This part carries the bearings of a robot's shoulder or neck joint. It stands on an 8 mm plate with a 50 mm bore. Take the plate's outer face as z = 0.

A servo sits on the plate's other side, with a pilot 2 mm deep in the same bore. Its four M4 screws, on a 62 mm circle, come through the plate and end at z 6. A 5 mm dowel on that circle, midway between two screws, sets the angle.

Two 30 × 42 × 7 bearings lie at z −4 to 3 and 23 to 30. The servo's own bearing locates the shaft endways, so these two must be free to move 0.8 mm either way. A spacer up to 37.2 mm across turns between the two inner rings, and a shaft collar just beyond z 30. The body skin's opening is 77 wide.

An arm puts about 7 N m of bending on the joint. We need 300 a year, for dry indoor use.

The bearings' centres are 27 mm apart, so 7 N m loads each with about 260 N. That is little, and accuracy matters more than strength. I turn the housing from 6061.

Both seats are bored to 42.01 mm, so the outer rings slide. The 38 mm land between them clears the spacer by 0.4 mm all round and stops 0.8 mm short of each ring. The shaft can therefore move that far either way before a ring touches, and the housing never fights the servo's bearing.

A 5 mm long pilot centres it in the plate. With the servo's 2 mm, that leaves 1 mm free in an 8 mm plate, so both flanges seat even if the plate is rolled thin. The flange is 72 mm across and 8 thick, tapped M4 right through, which gives the screws 6 mm of thread. The dowel's hole is 5.1 mm: it sets the angle and leaves the centring to the pilot. Beyond the flange the nose is 50 mm across, with 4 mm of wall round the bearings.

The part in FreeCAD (millimetres):

```python
"""Joint housing."""

import math
import FreeCAD as App
import Part
from FreeCAD import Vector

SIDE_T = 8
JOINT_PILOT = 50
JOINT_PCD = 62
JOINT_FLANGE = 72
JOINT_NOSE = 30
JOINT_BEARING = (30, 42, 7)
HOUSING_PILOT = 5
JOINT_DOWEL = 5
JOINT_REAR = 4 - SIDE_T
JOINT_FLOAT = 0.8
Z = Vector(0, 0, 1)


def polar(r, angle):
    return Vector(r * math.cos(math.radians(angle)), r * math.sin(math.radians(angle)), 0)


def circle(d, count=4, first=45):
    return [polar(d / 2, first + 360 * k / count) for k in range(count)]


def holes(points, way, d, depth):
    return [Part.makeCylinder(d / 2, depth, p, way) for p in points]


def chamfered(profile, lead_in):
    """A half section (radius, z), drawn anticlockwise, with its outside corners chamfered."""
    corners = [Vector(r, 0, z) for r, z in profile]
    points = []
    for a, b, c in zip(corners[-1:] + corners, corners, corners[1:] + corners[:1]):
        back, on = a - b, c - b
        if on.cross(back).y < 0:
            points += [b + v.normalize() * lead_in for v in (back, on)]
        else:
            points.append(b)
    return points


def turned(profile, lead_in=0.5):
    points = chamfered(profile, lead_in)
    half = Part.Face(Part.makePolygon(points + points[:1]))
    return half.revolve(Vector(0, 0, 0), Z, 360)


def make_joint_housing():
    pilot, width, bore = JOINT_PILOT / 2, JOINT_BEARING[2], (JOINT_BEARING[1] + 0.01) / 2  # H7
    rear, nose = JOINT_REAR + width + JOINT_FLOAT, JOINT_NOSE - width - JOINT_FLOAT
    housing = turned([(bore, -HOUSING_PILOT), (pilot - 0.015, -HOUSING_PILOT), (pilot - 0.015, 0), (JOINT_FLANGE / 2, 0),
                      (JOINT_FLANGE / 2, 8), (pilot, 8), (pilot, JOINT_NOSE), (bore, JOINT_NOSE),
                      (bore, nose), (19, nose), (19, rear), (bore, rear)])
    drills = holes(circle(JOINT_PCD), Z, 4, 8)
    drills += holes([Vector(-JOINT_PCD / 2, 0, 0)], Z, JOINT_DOWEL + 0.1, 8)
    return housing.cut(drills)


result = make_joint_housing()
Part.show(result)
```
